A red strike plate is the emergency stop of an indoor delivery robot, and ISO 13850 wants a yellow ground behind it; this part supplies that ground above the plate, with symbol and legend, on 1,500 robots a year. The plate's opening lies in an upright round wall of 204 mm radius: from the robot's axis and the floor, its corners are at x = ±77, z = 451 before they are rounded by 5 mm, and its upper edge arches to z = 464. The plate moves 4 mm inward and is pulled straight out for service, the wall ends on both sides at a crease that passes x = ±74 at z = 442 and x = ±107 at z = 492, a separate marking covers the ledge below, markings are placed by a template that plugs into the opening, and cleaners wipe the surface daily.

Colour and print are all that is needed, so this is self-adhesive yellow PET film, 0.25 mm thick, printed and cut on a steel-rule die. With its adhesive it stands 0.3 mm proud, which leaves little edge for a cloth to catch.

The band is 20 mm wide and follows the arch of the opening, up to about z = 484. It keeps 0.5 mm off the edge and is placed by the template, so the film can't lap into the opening and foul the plate on its stroke or on its way out.

It stays wholly on the round wall and stops at the crease. A surface curved one way only unrolls flat, so a flat-cut film lies smooth on it; carried across the crease, the same film would wrinkle. That is why the ledge below has its own marking. Both ends of the film are cut level at z = 451; below that, the wall between opening and crease is only about 3 to 7 mm wide and stays bare.

CAD program (build123d, mm):

```python
"""Upper stop label. Yellow film on the round wall over the hatch. It is printed with the emergency stop's symbol (IEC 60417-5638) and legend."""

import functools
import math
from build123d import *

SILL_Z = 620
BASE_R = 250
NECKLINE = [(-245, 700), (-216, 724), (-200, 740), (-185, 764), (-171, 798), (-157, 834), (-140, 865), (-119, 887), (-95, 896), (-68, 895)]  # y, z of the shells' swept edge
BIB_LINE = [(139, 822), (143, 720), (150, 620), (160, 555), (174, 492), (190, 442), (204, 405), (224, 352), (250, 290)]
CORNER_Y = 112
BIB_R = 204
CREASE_TILT = 12
HATCH_X, HATCH_CORNER_Z, HATCH_TOP, HATCH_LOW = 77, 451, 464, 410
LABEL_W, LABEL_GAP, LABEL_T, LABEL_GLUE = 20, 0.5, 0.25, 0.05  # the stop's yellow surround: width, distance from the hatch's opening, film and adhesive
UP = (0, 0, 1)
AHEAD = (0, -1, 0)
ASTERN = (0, 1, 0)


def sin(a):
    return math.sin(math.radians(a))


def cos(a):
    return math.cos(math.radians(a))


def tan(a):
    return math.tan(math.radians(a))


@functools.cache
def sweep_cut(depth=0):
    """All that lies under the swept edge, which is one curve seen from the side."""
    fall = Vector(cos(CREASE_TILT), -sin(CREASE_TILT))
    corner = (CORNER_Y, NECKLINE[-1][1] - (CORNER_Y - NECKLINE[-1][0]) * tan(CREASE_TILT))
    neck = Edge.make_spline([Vector(p) for p in NECKLINE], [(Vector(NECKLINE[1]) - Vector(NECKLINE[0])).normalized(), fall])
    bib = Edge.make_spline([Vector(p) for p in BIB_LINE])
    under = lambda p, way: Vector(p) + Vector(way.Y, -way.X) * depth
    with BuildPart() as solid:
        with BuildSketch(Plane.YZ):
            with BuildLine():
                front = Spline(*[under(p, neck.tangent_at(Vector(p))) for p in NECKLINE], tangents=(neck % 0, fall))
                back = Spline(*[under(p, bib.tangent_at(Vector(p))) for p in BIB_LINE])
                top = Line(front @ 1, under(corner, fall))
                Spline(top @ 1, back @ 0, tangents=(fall, back % 0))
                Polyline(back @ 1, (270, 200), (-270, 200), front @ 0)
            make_face()
        extrude(amount=270, both=True)
    return solid.part


def hatch_prism(gap=0, slit=0, end=BIB_R + 0.5):
    """The smile-shaped opening of the hatch, which is the red strike plate, drawn out along y. A negative gap widens it all round; slit would lower its upper edge, and stays 0 here."""
    with BuildPart() as solid:
        with BuildSketch(Plane.XZ.offset(-170)) as smile:
            with BuildLine():
                for z in (HATCH_TOP - slit, HATCH_LOW):
                    ThreePointArc((-HATCH_X, HATCH_CORNER_Z), (0, z), (HATCH_X, HATCH_CORNER_Z))
            make_face()
            fillet(smile.vertices(), 5)
            if gap:
                offset(amount=-gap)
        extrude(amount=end - 170, dir=ASTERN)
    return solid.part


def drum(r, z0, z1):
    """An upright cylinder whose surface starts at the front."""
    return Solid.make_cylinder(r, z1 - z0, Plane((0, 0, z0), x_dir=AHEAD, z_dir=UP))


def label_field(seat):
    """What the stop's yellow surround covers of a face. It is parted at the crease under the hatch, so that each label is curved one way only and lies smooth."""
    return (seat & hatch_prism(-LABEL_GAP - LABEL_W, end=BASE_R)) - hatch_prism(-LABEL_GAP, end=BASE_R)


wall = drum(BIB_R + LABEL_GLUE, HATCH_CORNER_Z, SILL_Z).faces().filter_by(GeomType.CYLINDER)[0]
field = label_field(wall) - sweep_cut(-LABEL_GLUE - LABEL_T)
with BuildPart() as label:
    thicken(field, LABEL_T)

result = label.part
```
